In the waist of a humanoid robot this piece links two pairs of bearing lugs, so that the torso can tilt 10° sideways and 15° fore and aft; 100 are needed a year. From its centre, the lower lugs' inner faces lie at y ±31.2 and the torso's at x ±33.2. Each lug is 10 mm thick and holds a 608 bearing (8 mm bore) centred 6.3 mm into it, and the pivots are bought shoulder screws with an 8 × 20 mm shoulder and an M6 thread 11 mm long. Cables of 7, 4 and 4 mm must pass up the middle. The drives' peaks load a pivot with up to 1.2 kN across its axis.

The four pivots must lie square in one plane, so the cross is milled from one block of 6061-T6, 20 mm thick, with both axes at the same height.

Its arms end 0.2 mm short of the lugs. Of each 20 mm shoulder, 10 mm runs through the lug and 10 mm is let into a close 8 mm seat in the cross. The seat takes the bending, and the thread only holds the screw in. With the load 6.5 mm outside the cross, the shoulder bends with 1,200 × 6.5 / 50 = 156 MPa, which a hardened screw bears easily. The seat's edge sees about 120 MPa, under half the alloy's yield.

An 18 mm bore takes the three cables. The middle is widened with slanting flanks to leave metal round it. On the shorter arms the screws end 1 mm outside this bore, so no tip touches a cable. The block is stood on each end in turn to bore the seats.

The model, in build123d:

```python
"""Waist cross."""

import functools
import math
from typing import NamedTuple
from build123d import *

LEAD_IN = 0.4
HERE = Location()


def toward(at, way, across=None):
    """A place whose z axis points along way, and its x axis along across."""
    return Plane(at, x_dir=across, z_dir=way).location


def rod(d, z0, z1, spot=HERE):
    return Solid.make_cylinder(d / 2, z1 - z0, Plane.XY.offset(z0)).moved(spot)


def outline(*corners):
    """A flat outline through corners (x, y) or (x, y, radius)."""
    with BuildSketch() as flat:
        Polygon(*[c[:2] for c in corners], align=None)
        for c in (c for c in corners if len(c) > 2):
            fillet(flat.vertices().sort_by_distance((*c[:2], 0))[0], c[2])
    return flat.sketch.face()


def mirrored(*half):
    """Corners of an outline that is the same to both sides of the y axis."""
    return [*half, *[(-c[0], *c[1:]) for c in reversed(half) if c[0]]]


def profile(*corners):
    """Half a section of a round piece, on the XZ plane: corners (r, z) or (r, z, chamfer)."""
    points = []
    for before, c, after in zip(corners[-1:] + corners[:-1], corners, corners[1:] + corners[:1]):
        here = Vector(c[0], 0, c[1])
        points += [here + (Vector(n[0], 0, n[1]) - here).normalized() * c[2] for n in (before, after)] if len(c) > 2 else [here]
    return Face(Wire.make_polygon(points))


def turned(*corners, spot=HERE):
    return Solid.revolve(profile(*corners), 360, Axis.Z).moved(spot)


def bore(d, z0, z1, spot=HERE):
    """A seat or pilot bore with a lead-in at its mouth z1."""
    lead = math.copysign(LEAD_IN, z1 - z0)
    return turned((0, z0), (d / 2, z0), (d / 2, z1 - lead), (d / 2 + LEAD_IN, z1), (0, z1), spot=spot)


def cut(*tools):
    add(list(tools), mode=Mode.SUBTRACT, clean=False)


TAPPING = "TAPPING"
SHOULDER = "ISO7379"
THREAD_PITCH = {2: 0.4, 2.5: 0.45, 3: 0.5, 4: 0.7, 5: 0.8, 6: 1, 8: 1.25}


class Fixing(NamedTuple):
    """Screws of one size. A seat lies on the face of the threaded piece, its z axis toward the head; grip is what the screw clamps."""

    kind: str
    d: float
    length: float
    grip: float
    seats: list

    def moved(self, spot):
        return self._replace(seats=[spot * seat for seat in self.seats])

    def seen_from(self, spot):
        return self.moved(spot.inverse())

    def some(self, first, count):
        return self._replace(seats=self.seats[first : first + count])


def tapped(fix, through=0, spare=1.5):
    """Threads at their major diameter. A blind one is drilled three pitches deeper; a tapping screw gets its pilot hole."""
    if fix.kind == TAPPING:
        return [rod(round(0.8 * fix.d, 1), fix.grip - fix.length - spare, 0.1, seat) for seat in fix.seats]
    if through:
        return [rod(fix.d, -through, 0.1, seat) for seat in fix.seats]
    pitch, deep = THREAD_PITCH[fix.d], fix.grip - fix.length - spare
    core = (fix.d - pitch) / 2
    return [turned((0, 0.1), (fix.d / 2, 0.1), (fix.d / 2, deep), (core, deep), (core, deep - 3 * pitch), (0, deep - 3 * pitch - 0.6 * core), spot=seat) for seat in fix.seats]


CROSS = (33, 31, 10)
CROSS_BORE = 18
PIVOT_D, PIVOT_LET_IN = 8, 10
CROSS_FIX = Fixing(SHOULDER, 6, 11, 0, [toward(p, p) * Pos(0, 0, -PIVOT_LET_IN) for p in ((0, -CROSS[1], 0), (0, CROSS[1], 0), (-CROSS[0], 0, 0), (CROSS[0], 0, 0))])


@functools.cache
def make_waist_cross():
    x, y, z = CROSS
    with BuildPart() as cross:
        extrude(outline(*mirrored((10, -y, 1), (10, -18, 4), (20, -10, 4), (x, -10, 1), (x, 10, 1), (20, 10, 4), (10, 18, 4), (10, y, 1))), z, both=True)
        cut(rod(CROSS_BORE, -z, z), *[bore(PIVOT_D, 0, PIVOT_LET_IN, seat) for seat in CROSS_FIX.seats], *tapped(CROSS_FIX, 16))
    return cross.part


result = make_waist_cross()
```
